On top of a vacuum pod, this part supports a panel while a router trims its edge. It closes an aluminium tube of 171.45 mm outside and 158.75 mm bore, as drawn, not machined. A foam ring of 156 mm bore, 176 mm outside and 6 mm height must sit on it and seal against the panel. The tube's inside is held 0.8 bar below atmosphere and must draw on the panel through this part. The pod's base has an M12 thread on the axis, from 244 to 266 mm below the tube's top; nothing may come out beneath it. The panel must rest on a firm face, not on foam. Side forces reach 600 N. Yearly need is 240.

All but the holes and the crosswise grooves is round about one axis, so the cap is turned from a sawn 6061-T6 blank and drilled in a jig; those grooves are milled last.

A rebate 4 mm deep round the rim takes the foam. The ring stands 2 mm proud, is pressed down by the vacuum, and the panel then lands on the metal inside it. That area pulls up to 19,100 mm² × 0.08 MPa = 1.5 kN. One pod alone misses the side force: at a friction of 0.2 between a smooth panel and aluminium it holds 0.3 kN of the 0.6 kN. A panel must therefore lie on at least three pods, which hold 0.9 kN.

One M12 × 260 screw ties cap, tube and base together. Its head seat is sunk 26 mm, to 4 mm below the tube's top. The tip then ends 264 mm down: 20 mm of thread, and 2 mm short of the underside. A spigot 22 mm deep leaves 18 mm of metal under the head.

The spigot has 0.8 mm of radial play because the tube's bore is not machined; sealant fills it. Four 6.6 mm holes on a 60 mm circle pass the vacuum. A smooth panel that lands on a flat face can shut them, and then only 4 × 34 mm² × 0.08 MPa = 11 N is sure. The top face therefore has grooves 3 mm wide and 2 mm deep: a turned ring of 140 mm diameter, and two milled crosswise through the holes out to that ring. Even if only the 15,400 mm² within the ring pull, that is 1.2 kN a pod, and three pods hold 3 × 0.2 × 1.2 kN = 0.7 kN.

The model, in FreeCAD:

```python
"""Pod cap. The gasket lies in the rebate round the rim; a thick boss takes the tie screw. Grooves spread the vacuum under the panel."""

import math
import FreeCAD as App
import Part
from FreeCAD import Vector

CLEARANCE = {3: 3.4, 4: 4.5, 5: 5.5, 6: 6.6, 8: 9, 10: 11, 12: 13.5, 16: 17.5}
COUNTERBORE = {3: 6.5, 4: 8.5, 5: 9.5, 6: 11, 8: 15, 10: 18, 12: 20.5, 16: 26}
VENT = 6.6
POD_D = 171.45
POD_WALL = 6.35
POD_CAP_D, POD_CAP_H, POD_CAP_SINK, POD_CAP_SPIGOT, POD_PLAY, POD_VENT_R, POD_GASKET = 182, 22, 26, 22, 0.8, 30, (156, 176, 4, 6)
POD_GROOVE_D, POD_GROOVE_W, POD_GROOVE_H = 140, 3, 2  # a ring, and a cross through the vacuum holes


def polar(r, angle):
    return r * math.cos(math.radians(angle)), r * math.sin(math.radians(angle))


def ring(pcd, count, start=0):
    return [polar(pcd / 2, start + 360 * k / count) for k in range(count)]


def at_z(z, points):
    return [Vector(x, y, z) for x, y in points]


def drill(points, d, depth):
    """Holes down from the points."""
    return [Part.makeCylinder(d / 2, depth, point - Vector(0, 0, depth)) for point in points]


def clear(points, m, depth, sink=0):
    """Clearance holes for screws, counterbored if the head sinks."""
    holes = drill(points, CLEARANCE[m], depth)
    if sink:
        holes += drill(points, COUNTERBORE[m], sink)
    return holes


def turned(*profile):
    """A body of revolution about z, from (radius, height) corners."""
    points = [Vector(x, 0, z) for x, z in profile]
    face = Part.Face(Part.makePolygon(points + points[:1]))
    return face.revolve(Vector(0, 0, 0), Vector(0, 0, 1), 360)


POD_BORE = POD_D / 2 - POD_WALL

r, spigot, inner, deep = POD_CAP_D / 2, POD_BORE - POD_PLAY, POD_GASKET[0] / 2, POD_GASKET[2]
cap = turned((0, -POD_CAP_SPIGOT), (spigot - 1, -POD_CAP_SPIGOT), (spigot, 1 - POD_CAP_SPIGOT), (spigot, 0), (r - 1, 0), (r, 1), (r, POD_CAP_H - deep - 1), (r - 1, POD_CAP_H - deep),
             (inner, POD_CAP_H - deep), (inner, POD_CAP_H), (0, POD_CAP_H))
holes = clear([Vector(0, 0, POD_CAP_H)], 12, POD_CAP_H + POD_CAP_SPIGOT, POD_CAP_SINK)
holes += drill(at_z(POD_CAP_H, ring(2 * POD_VENT_R, 4)), VENT, POD_CAP_H + POD_CAP_SPIGOT)
near, far, floor = (POD_GROOVE_D - POD_GROOVE_W) / 2, (POD_GROOVE_D + POD_GROOVE_W) / 2, POD_CAP_H - POD_GROOVE_H
grooves = [
    turned((near, floor), (far, floor), (far, POD_CAP_H), (near, POD_CAP_H)),
    Part.makeBox(POD_GROOVE_D, POD_GROOVE_W, POD_GROOVE_H, Vector(-POD_GROOVE_D / 2, -POD_GROOVE_W / 2, floor)),
    Part.makeBox(POD_GROOVE_W, POD_GROOVE_D, POD_GROOVE_H, Vector(-POD_GROOVE_W / 2, -POD_GROOVE_D / 2, floor)),
]
for tool in holes + grooves:
    cap = cap.cut(tool)

result = cap.removeSplitter()
Part.show(result)
```
